Two upright motors hang side by side under the plastic lid of a sealed, dry case. A gear pair links one of them to a tube centred on the other, so the distance between their axes matters. This part holds both motors to the lid.

From the pump motor's axis, in mm:
- Pump motor at (0, 0): register 25 in diameter and 2 high, four M4 threads on a 50 circle at 45°.
- Jet motor at (−64, 0): register 10 in diameter and 2 high, two M3 threads at y ±8.5.
- Lid bosses, 7.6 in diameter, for 3.5 mm screws at (39, −22), (39, 22), (−82, −16) and (−82, 22).
- Shaft guides in the lid: a ball bearing for the pump's shaft at (0, 0), its outer ring bonded into a seat with 0.03 play; a bush of 6.03 bore for the jet motor's 6 mm shaft at (−64, 0). The tube turns on guides of the lid too.
- Hanging mass 1.1 kg; pump torque 0.6 N m at most.
- Yearly need: 30,000.

Everything this part does lies in one plane, so it is a flat stamping. Both registers are pierced in the same die, so the plate's 64 mm repeats from piece to piece. The gears' distance, though, comes from the moulded lid, which guides both shafts and the tube, and the plate has to follow it. The holes are 25.2 and 10.2 mm, so each motor can shift by 0.1 mm either way, and the two together take up 0.2 mm of difference between plate and lid.

The motors' screws are out of reach once the plate is under the lid. They must be tightened with both shafts in a gauge bored to the lid's measured spacing, or the jet motor's shaft, with only 0.03 mm of play in its bush, may bind.

Galvanised steel is enough in a dry case. At 2 mm the plate is as thick as the registers are high, so they end flush with its top. The pump's 0.6 N m puts 0.6 / (4 × 0.025) = 6 N on each motor screw.

The blank is 135 × 60 mm with 6 mm corners, and leaves 5 mm of metal outside the lid screws' holes. The jet motor's two screws share one 3.4 mm slot that runs through its register hole, so their spacing needs no close tolerance while the register keeps the motor within its 0.1 mm.

The part in FreeCAD (millimetres):

```python
"""Motor plate. The pump motor's axis is at (0, 105); the motors hang below z = 0."""

import math
import FreeCAD as App
import Part
from FreeCAD import Vector

SMALL_CLEAR = 3.9
PLATE = 2
MOTOR_SCREW_HOLE = 3.4
PUMP_Y = 105
BRIDGE_SIZE, BRIDGE_AT = (135, 60), (-21.5, PUMP_Y)
BRIDGE_RADIUS = 6
PUMP_PCD = 50
BRIDGE_SCREWS = [(39, PUMP_Y - 22), (39, PUMP_Y + 22), (-82, PUMP_Y - 16), (-82, PUMP_Y + 22)]
JET_MODULE, JET_TEETH, JET_PINION_TEETH = 2, 50, 14
JET_X = -JET_MODULE * (JET_TEETH + JET_PINION_TEETH) / 2
JET_SCREW = 8.5
JET_HOLE = 10.2


def polar(r, degrees, about=(0, 0)):
    return (about[0] + r * math.cos(math.radians(degrees)), about[1] + r * math.sin(math.radians(degrees)))


def pump_holes():
    return [polar(PUMP_PCD / 2, 45 + 90 * k) for k in range(4)]


def bridge_holes():
    """The round holes of the motor plate, as (diameter, place)."""
    return [(25.2, (0, PUMP_Y)), *((4.5, (x, y + PUMP_Y)) for x, y in pump_holes()), *((SMALL_CLEAR, at) for at in BRIDGE_SCREWS)]


def jet_opening():
    """The jet motor's round hole and the slot for its screws, as one opening."""
    r, w = JET_HOLE / 2, MOTOR_SCREW_HOLE / 2
    join = math.sqrt(r**2 - w**2)  # where the slot's sides meet the round hole

    def at(x, y):
        return Vector(JET_X + x, PUMP_Y + y, 0)

    edges = [
        Part.Arc(at(w, join), at(r, 0), at(w, -join)).toShape(),
        Part.makeLine(at(w, -join), at(w, -JET_SCREW)),
        Part.Arc(at(w, -JET_SCREW), at(0, -JET_SCREW - w), at(-w, -JET_SCREW)).toShape(),
        Part.makeLine(at(-w, -JET_SCREW), at(-w, -join)),
        Part.Arc(at(-w, -join), at(-r, 0), at(-w, join)).toShape(),
        Part.makeLine(at(-w, join), at(-w, JET_SCREW)),
        Part.Arc(at(-w, JET_SCREW), at(0, JET_SCREW + w), at(w, JET_SCREW)).toShape(),
        Part.makeLine(at(w, JET_SCREW), at(w, join)),
    ]
    return Part.Face(Part.Wire(edges)).extrude(Vector(0, 0, PLATE))


corner = Vector(BRIDGE_AT[0] - BRIDGE_SIZE[0] / 2, BRIDGE_AT[1] - BRIDGE_SIZE[1] / 2, 0)
plate = Part.makeBox(BRIDGE_SIZE[0], BRIDGE_SIZE[1], PLATE, corner)
plate = plate.makeFillet(BRIDGE_RADIUS, [e for e in plate.Edges if e.BoundBox.ZLength > PLATE / 2])

holes = [Part.makeCylinder(d / 2, PLATE, Vector(x, y, 0)) for d, (x, y) in bridge_holes()]
plate = plate.cut(holes + [jet_opening()])

result = plate
Part.show(result)
```
